- Joins a vacuum chuck to the top of a turning column and leads the vacuum, 60 kPa below room, from one to the other. 300 a year.
- Datum: the column's top face and axis; x points to the vacuum side.
- Column: 26 mm across, with a centre pin 7.96 mm in diameter and 4 high. Vacuum comes up at x = 9.5 through an O-ring in the column's face. M3 threads at (1, ±8.5).
- Chuck: sits at height 11. Its inlet is at x = 18.5, with a flat face round it. Two M2.5 screws come down on a 40 mm circle, at ±27 degrees from x; two 2.5 mm pins stand at (20, ±5).
- Jig: held by three M2.5 screws on the same 40 mm circle, at 60, 180 and 300 degrees from x.
- A fork passes 26 mm from the axis.
- Load: a 0.13 kg wafer.

The load is tiny, so I keep this turning piece light: aluminium, turned and drilled. A 25 mm collar, 4 high, meets the column. Above it a 47 mm disc, 7 thick, carries the chuck and stays 2.5 mm inside the fork's path.

The vacuum has to shift 9 mm outward, and a drill only goes straight. So a 2 mm hole rises at x = 9.5, a 3.3 mm one comes in from the side at height 7.5, and a second 2 mm hole rises at x = 18.5. The side hole's mouth is threaded M4 for a plug. Round the outlet a 5 mm gland, 0.75 deep, squeezes an O-ring of 1 mm cord by a quarter.

An 8 mm bore fits the column's pin. The M3 heads sink 4 mm, below the chuck's seat. The pin holes are reamed 0.02 tight, so the pins stay here when the chuck comes off. Three more M2.5 holes lie on the screw circle, for the jig.

The part in CadQuery (millimetres):

```python
"""Head flange."""

from math import cos, radians, sin, tan
import cadquery as cq

PITCH = {2: 0.4, 2.5: 0.45, 3: 0.5, 4: 0.7, 5: 0.8}
CLEAR = {2.5: 2.9, 3: 3.4, 4: 4.5}
COUNTERBORE = {2.5: 5, 3: 6}
DRILL_POINT, REAM_STOCK, REAM_ROOM = 140, 0.2, 1
EDGE = 0.4
LEAD_IN = 0.5
PIN_D = 8
PASSAGE_D = 2
RISER_X = 9.5
POST_PASSAGE_X = 18.5
GLAND_D, GLAND_H = 5, 0.75  # for O-ring 3 x 1
NECK_SCREWS = [(1, -8.5), (1, 8.5)]  # off centre, so that the flange fits one way
HEAD_D, COLLAR_D, COLLAR_H, FLANGE_H, NECK_SINK = 47, 25, 4, 11, 4
HEAD_CIRCLE, CHUCK_SCREW_ANGLE = 40, 27
CHUCK_PINS = [(20, -5), (20, 5)]
CHUCK_PIN_D = 2.5
CHUCK_PIN_L = 6
PIN_TIGHT = -0.02
FLANGE_PLUG_Z = (COLLAR_H + FLANGE_H) / 2
FLANGE_THREAD = 5.3
FLANGE_CROSS = HEAD_D / 2 - RISER_X + 1.5


def polar(r, angle):
    return r * cos(radians(angle)), r * sin(radians(angle))


def circle_of(d, count, start=0):
    return [polar(d / 2, start + 360 * i / count) for i in range(count)]


CHUCK_HOLES = [polar(HEAD_CIRCLE / 2, a) for a in (-CHUCK_SCREW_ANGLE, CHUCK_SCREW_ANGLE)]
JIG_HOLES = circle_of(HEAD_CIRCLE, 3, 60)


def drilled(d, depth):
    """A blind hole with its drill point, from z = 0 down."""
    point = d / 2 / tan(radians(DRILL_POINT / 2))
    return (
        cq.Workplane("XZ")
        .polyline([(0, -depth - point), (d / 2, -depth), (d / 2, 0), (0, 0)])
        .close()
        .revolve(360, (0, 0, 0), (0, 1, 0))
    )


def reamed(d, depth, over=0):
    """A blind dowel hole, drilled a little deeper."""
    bore = cq.Workplane("XY").circle((d + over) / 2).extrude(-depth)
    return drilled(d - REAM_STOCK, depth + REAM_ROOM).union(bore)


collar = (
    cq.Workplane("XY")
    .circle(COLLAR_D / 2)
    .extrude(COLLAR_H)
    .faces("<Z").edges().chamfer(EDGE)
)
flange = (
    cq.Workplane("XY", origin=(0, 0, COLLAR_H))
    .circle(HEAD_D / 2)
    .extrude(FLANGE_H - COLLAR_H)
    .edges("%CIRCLE").chamfer(EDGE)
    .union(collar)
    .faces(">Z").workplane().hole(PIN_D)
    .faces("<Z").edges(cq.selectors.RadiusNthSelector(0)).chamfer(LEAD_IN)
    .faces(">Z").edges(cq.selectors.RadiusNthSelector(0)).chamfer(EDGE)
)

flange = (
    flange.faces(">Z").workplane(origin=(0, 0, FLANGE_H))
    .pushPoints(NECK_SCREWS)
    .cboreHole(CLEAR[3], COUNTERBORE[3], NECK_SINK)
    .faces(">Z").workplane(origin=(0, 0, FLANGE_H))
    .pushPoints(CHUCK_HOLES + JIG_HOLES)
    .hole(2.5)
)
for x, y in CHUCK_PINS:
    pin_hole = reamed(CHUCK_PIN_D, CHUCK_PIN_L / 2, PIN_TIGHT)
    flange = flange.cut(pin_hole.translate((x, y, FLANGE_H)))

# vacuum: up from the column, outward, and up to the chuck's post
riser = cq.Workplane("XY", origin=(RISER_X, 0, 0)).circle(PASSAGE_D / 2).extrude(FLANGE_PLUG_Z)
post_passage = (
    cq.Workplane("XY", origin=(POST_PASSAGE_X, 0, FLANGE_PLUG_Z))
    .circle(PASSAGE_D / 2)
    .extrude(FLANGE_PLUG_Z)
)
cross = (
    drilled(4 - PITCH[4], FLANGE_CROSS)
    .rotate((0, 0, 0), (0, 1, 0), 90)
    .translate((HEAD_D / 2, 0, FLANGE_PLUG_Z))
)
thread = (
    cq.Workplane("YZ", origin=(HEAD_D / 2, 0, FLANGE_PLUG_Z))
    .circle(4 / 2)
    .extrude(-FLANGE_THREAD)
)
gland = (
    cq.Workplane("XY", origin=(POST_PASSAGE_X, 0, FLANGE_H))
    .circle(GLAND_D / 2)
    .extrude(-GLAND_H)
)

result = flange.cut(riser).cut(post_passage).cut(cross).cut(thread).cut(gland)
```
